Job: the driven half of a roller clutch in a curtain motor. When the motor runs, two opposite steel rollers, 6 mm across and 8 mm long, are pushed outward and must carry the output shaft round either way. When it stops, they draw in and the shaft must turn freely.

While driving, the rollers' centres stand 10.1 mm from the axis and each pushes with 119 N, at 42 degrees to the radius. That makes 1.6 N m, the peak. Drawn in, they reach 10.5 mm from the axis; the fingers of their cage reach 10.8 mm.

Measured down from the face of the encoder wheel above: the shaft, 8 mm with flats 6 mm apart, ends at 5.3 mm; the rollers lie from 5.6 to 13.6 mm, where the cage's disc begins. The fixed housing's bore is 32.4 mm. Lightly greased, indoors, 50,000 a year.

Since the rollers may stop anywhere, pockets go all the way round: ten of them, an even number, so opposite rollers always seat together. Each has a round bottom of 3.05 mm radius that reaches 50 degrees to either side. The push at 42 degrees therefore lands on the arc and not on the flank. The flanks flare and meet in rounded crests, which leaves no land for a roller to jam on. The crests stand 11.4 mm from the axis and clear the drawn-in rollers by 0.9 mm.

Such a bore is costly to cut but comes straight from a press, so the drum is sintered steel, with the pocket rim hardened against the rollers.

At 31 mm outside, 2.4 mm of wall stays behind each pocket, with 0.7 mm of air to the housing. The 5 mm floor sits on the shaft's flats, at about 1.5 × 1,600 / (7 × 5) = 69 MPa. It is a slip fit: retaining compound fills the play and keeps the drum from sliding down the shaft. The drum is 13 mm long, which covers 7.4 mm of each roller.

CAD program (OpenSCAD, mm):

```openscad
// Clutch drum. Z = 0 is its open end; the encoder wheel's face lies on its other end, at Z = 13.

$fn = 96;

SHAFT_D = 8;
DRIVE_AF = 6;
CAM_AF = 9;
ROLLER_D = 6;
CLUTCH_ANGLE = 42;
ROLLER_FREE_R = (CAM_AF + ROLLER_D) / 2;
ROLLER_R = ROLLER_FREE_R / cos(CLUTCH_ANGLE);
ROLLER_ANGLE = 90 - CLUTCH_ANGLE;
DRUM_D = 31;
DRUM_H = 13;
DRUM_FLOOR = 5;
POCKETS = 10;
POCKET_FLANK = 50;
CREST_R = 1;
eps = 0.01;

function polar(radius, angle) = radius * [cos(angle), sin(angle)];

module double_d(diameter, across) {
    intersection() {
        circle(d = diameter);
        square([2 * diameter, across], center = true);
    }
}

// Round-bottomed pockets whose flanks flare and meet in crests: no land is left for a roller to wedge on.
module drum_bore() {
    seat = ROLLER_D / 2 + 0.05;
    flank = polar(seat, POCKET_FLANK);
    mouth = flank + polar(4, POCKET_FLANK + 90);
    steps = 32;

    offset(r = -CREST_R) offset(delta = CREST_R) {
        circle(ROLLER_R);
        for (i = [0 : POCKETS - 1])
            rotate(ROLLER_ANGLE + i * 360 / POCKETS)
                translate([ROLLER_R, 0])
                    polygon(concat(
                        [for (j = [0 : steps]) polar(seat, POCKET_FLANK * (2 * j / steps - 1))],
                        [mouth, [mouth[0], -mouth[1]]]
                    ));
    }
}

module drive_bore() {
    double_d(SHAFT_D + 0.06, DRIVE_AF + 0.08);
}

difference() {
    cylinder(d = DRUM_D, h = DRUM_H);
    translate([0, 0, -eps])
        linear_extrude(DRUM_H - DRUM_FLOOR + eps) drum_bore();
    translate([0, 0, -eps])
        linear_extrude(DRUM_H + 2 * eps) drive_bore();
}
```
